On each side of a robot arm's shoulder, a hub passes the shaft's torque to a flat strut. Two per robot, 200 a year, out in rain and down to -20 °C.

Distances run along the shaft from the arm's mid-plane:
- The shaft ends in a hexagon, 21 mm across flats plus 0.03 mm for a press fit, reaching to 37.5.
- The bearing's inner ring, 25 mm bore and about 34 mm outside, ends at 26. The hub holds it in place.
- The housing face is at 28, with a 44 mm recess down to the bearing. A rubber V-ring turns with the hub and seals against this face; it sits on 46 mm, is 7 mm wide as fitted, and wants a shoulder behind it.
- The strut's inner face is at 38. It has two 5 mm dowels 18.5 mm either side of the axis, and six 5.5 mm holes on a 34 mm circle, the first 30° off the dowels' line.

Peak torque is 125 N m per hub.

The space from bearing to strut is only 12 mm long, and the hub fills it with three steps. A 31 mm nose touches the inner ring alone. A 46 mm seat carries the V-ring, and a 58 mm flange backs both the ring and the strut.

A 28 mm nose would not hold the bearing. Its 0.5 mm lead-in would leave a flat only 27 mm across, and the inner ring's corners, rounded by at least 1 mm, start the ring's own flat at 27 mm or beyond. At 31 mm the nose bears out to 30 mm and still clears the recess by 6.5 mm all round. The six thread holes overlap the nose's edge by 1 mm, so they end at its root, and the drill's point and the tap must stop short of its end face.

The hexagon goes right through and grips 11.5 mm of shaft. At 125 N m the pressure near its corners is about 170 MPa. 7075-T6 leaves a margin of about three there, where 6061 would leave less than two.

I set the six M5 threads opposite the flats, which leaves 4 mm of metal between thread and hexagon. The two dowel holes are a press fit and carry the torque if the screws slip.

The steps are turned from bar in two chuckings, and the hexagon is broached.

The model, in FreeCAD:

```python
"""Shoulder hub."""

import FreeCAD as App
import Part
from FreeCAD import Vector
from math import cos, pi, radians, sin

LEAD_IN = 0.5
PRESS = 0.015
SHOULDER_HALF = 28
V_RING = (46, 56, 7)  # V-45A as fitted
STRUT_IN = 38
HUB_PCD = 34


def polar(r, angle):
    return (r * cos(radians(angle)), r * sin(radians(angle)))


def bolt_circle(pcd, count, start=0):
    return [polar(pcd / 2, start + 360 * k / count) for k in range(count)]


def holes(points, d, top, depth):
    return [Part.makeCylinder(d / 2, depth, Vector(x, y, top - depth)) for x, y in points]


def hexagon(flats, z):
    points = [Vector(x, y, z) for x, y in bolt_circle(flats / cos(pi / 6), 6)]
    return Part.Face(Part.makePolygon(points + points[:1]))


HUB_DOWELS = [(-18.5, 0), (18.5, 0)]
half = SHOULDER_HALF
nose = 31  # inside its lead-in it bears out to 30; the inner ring's flat starts at 27
flats = 21

# Half section, with a lead-in on each outer corner
bottom = half - 2
seat = half + 0.5
flange = half + V_RING[2]
r_nose, r_ring, r_flange = nose / 2, V_RING[0] / 2, 58 / 2
profile = [
    (0, bottom),
    (r_nose - LEAD_IN, bottom),
    (r_nose, bottom + LEAD_IN),
    (r_nose, seat),
    (r_ring - LEAD_IN, seat),
    (r_ring, seat + LEAD_IN),
    (r_ring, flange),
    (r_flange - LEAD_IN, flange),
    (r_flange, flange + LEAD_IN),
    (r_flange, STRUT_IN - LEAD_IN),
    (r_flange - LEAD_IN, STRUT_IN),
    (0, STRUT_IN),
]
points = [Vector(r, 0, z) for r, z in profile]
section = Part.Face(Part.makePolygon(points + points[:1]))
hub = section.revolve(Vector(0, 0, 0), Vector(0, 0, 1), 360)

hub = hub.cut(hexagon(flats, bottom).extrude(Vector(0, 0, STRUT_IN - bottom)))
hub = hub.cut(holes(bolt_circle(HUB_PCD, 6, 30), 5, STRUT_IN, STRUT_IN - seat))
hub = hub.cut(holes(HUB_DOWELS, 5 - PRESS, STRUT_IN, STRUT_IN - seat))

result = hub
Part.show(result)
```
